Three pedestals carry the long axis of a dispensing machine above its table. This is the foot plate between each column and the table. Datum: the column's centre.

1. Column: 85 mm across, 80 mm along, with two M8 threads from below, 24 mm to either side across, 17 mm deep. Two 5 mm pins, 25 mm either way along, locate it; they slide in the column and reach 6 mm into each part.
2. Table, 8 mm thick: four M8 bolts pass through it into threads below, 62 mm apart across and 102 mm along. At the two end pedestals, a 5 mm pin at the datum slides in the table.
3. The underside lies flat on the table.
4. Moments: 60 N m across and 50 N m along.
5. Needed: 600 a year.

The plate has to spread the column's moment to four bolts that must stay reachable beside the column. With 62 mm between bolts, 60 N m pulls each pair with 970 N, far below what M8 holds. So access sets the length: 102 mm apart, the bolt heads stand 4.5 mm clear of the column's ends, and 125 mm leaves 11.5 mm from bolt to edge.

I mill it from 6061, 85 mm wide like the column, with 3 mm chamfers on the upright edges. The thickness is 20 mm. The column's screws enter from below, and their heads sink 9 mm so that the plate lies flat; 11 mm remain under them.

The pins are pressed in here, in 4.99 mm holes: two on top for the column, one below for the table. That takes milling from both sides.

The part in CadQuery (millimetres):

```python
"""Pedestal sole."""

import cadquery as cq

CLEAR = {3: 3.4, 4: 4.5, 5: 5.5, 6: 6.6, 8: 9}
HEAD_ROOM = {3: 6.5, 4: 7.5, 5: 9.5, 8: 14}
DOWEL = 5
DOWEL_HOLE = 4.99
DOWEL_DEPTH = 6
PEDESTAL_W, PEDESTAL_CHAMFER = 85, 3
SOLE_L, SOLE_T, SOLE_BOLTS = 125, 20, (62, 102)
COLUMN_SCREW_X = 24
COLUMN_DOWEL_Y = 25
SOLE_SINK = 9


def seated(body, face, points, d, depth, lead_in):
    """A fitting bore with its lead-in."""
    return (
        body.faces(face)
        .workplane(origin=(0, 0, 0))
        .pushPoints(points)
        .cskHole(d, d + 2 * lead_in, 90, depth)
    )


def doweled(body, face, points, d=DOWEL_HOLE):
    return (
        seated(body, face, points, d, DOWEL_DEPTH + 0.5, 0.3)
        .faces(face)
        .workplane(origin=(0, 0, 0))
        .pushPoints(points)
        .hole(DOWEL - 0.2, DOWEL_DEPTH + 1.2)
    )


sole = (
    cq.Workplane("XY")
    .box(PEDESTAL_W, SOLE_L, SOLE_T, centered=(True, True, False))
    .edges("|Z")
    .chamfer(PEDESTAL_CHAMFER)
    .faces(">Z")
    .workplane(origin=(0, 0, 0))
    .rarray(*SOLE_BOLTS, 2, 2)
    .hole(CLEAR[8])
    .faces("<Z")
    .workplane(origin=(0, 0, 0))
    .pushPoints([(-COLUMN_SCREW_X, 0), (COLUMN_SCREW_X, 0)])
    .cboreHole(CLEAR[8], HEAD_ROOM[8], SOLE_SINK)
)
sole = doweled(sole, ">Z", [(0, -COLUMN_DOWEL_Y), (0, COLUMN_DOWEL_Y)])
sole = doweled(sole, "<Z", [(0, 0)])

result = sole
```
